Right-hand side plate of the output link in a finger exoskeleton's linkage. A mirrored plate faces it, 5.5 mm away. Coordinates start at the lower pivot, with x to the fingertip and y away from the finger.

Two acetal bars turn between the plates on 2 mm m6 pins at (0, 0) and (0, 22). A solid lug, 5.5 mm thick, is held between the plates by two more such pins at (8.5, −2.5) and (8.5, 8.5), and by an M2 countersunk screw from each side at (8.5, 13). The lug carries the finger's rail, whose top face is at y −7. All pins are 8.5 mm long and must end flush with the outsides of the pair, since fingers move close by.

In a clenched fist the finger pulls with 60 N, up to 37.5 mm ahead of the lower pivot. Four cycles a second, indoors. We need 100 a year.

Pins 8.5 mm long over a 5.5 mm gap leave 1.5 mm for each plate, so I take 1.52 mm sheet.

The fist's moment about the lug is 60 x (37.5 − 8.5) = 1740 N mm. Over the two lug pins, 11 mm apart, that is 158 N a pin, or about 80 N in each plate. Bearing stress is 80/(2 x 1.52) = 26 MPa, which is low for 6061-T6.

The outline is a band drawn round four circles of 4 mm radius, at the two pivots, the lower lug pin and the screw. It keeps material round every hole and clears the rail's top by 0.5 mm. Laser cutting gives the outline. The pin holes are drilled in a jig and reamed to 1.98 mm for a press fit, because their spacing sets the linkage's motion. A 0.2 mm lead-in on the inner side starts the pins straight, and the screw's head is sunk into the outer face.

The model, in FreeCAD:

```python
"""Cheek."""

import FreeCAD as App
import Part
from FreeCAD import Vector

link_t = 1.52
pin_hole = 1.98
pin_lead = 0.2
m2_clear = 2.2
m2_sink = 4.5
rocker_l = 34
lever_l = 56
cheek_l = lever_l - rocker_l
eye_r = 4
lug_pins, cheek_tie = [(8.5, -2.5), (8.5, 8.5)], (8.5, 13)


def cheek_outline(radius):
    centres = [Vector(*p, 0) for p in ((0, 0), lug_pins[0], cheek_tie, (0, cheek_l))]
    return Part.Face(Part.makePolygon(centres + centres[:1])).makeOffset2D(radius)


def countersunk_hole(origin, direction, radius, sink_radius):
    """A through hole with a 90 degree countersink at origin."""
    hole = Part.makeCylinder(radius, thickness, origin, direction)
    sink = Part.makeCone(sink_radius, radius, sink_radius - radius, origin, direction)
    return hole.fuse(sink)


shape = cheek_outline(eye_r)
thickness = link_t
pins = [(0, 0), (0, cheek_l), *lug_pins]
sunk = [cheek_tie]

plate = shape.extrude(Vector(0, 0, thickness))
for spot in sunk:
    plate = plate.cut(countersunk_hole(Vector(*spot, thickness), Vector(0, 0, -1), m2_clear / 2, m2_sink / 2))
for spot in pins:
    plate = plate.cut(countersunk_hole(Vector(*spot, 0), Vector(0, 0, 1), pin_hole / 2, pin_hole / 2 + pin_lead))

result = plate.removeSplitter()
Part.show(result)
```
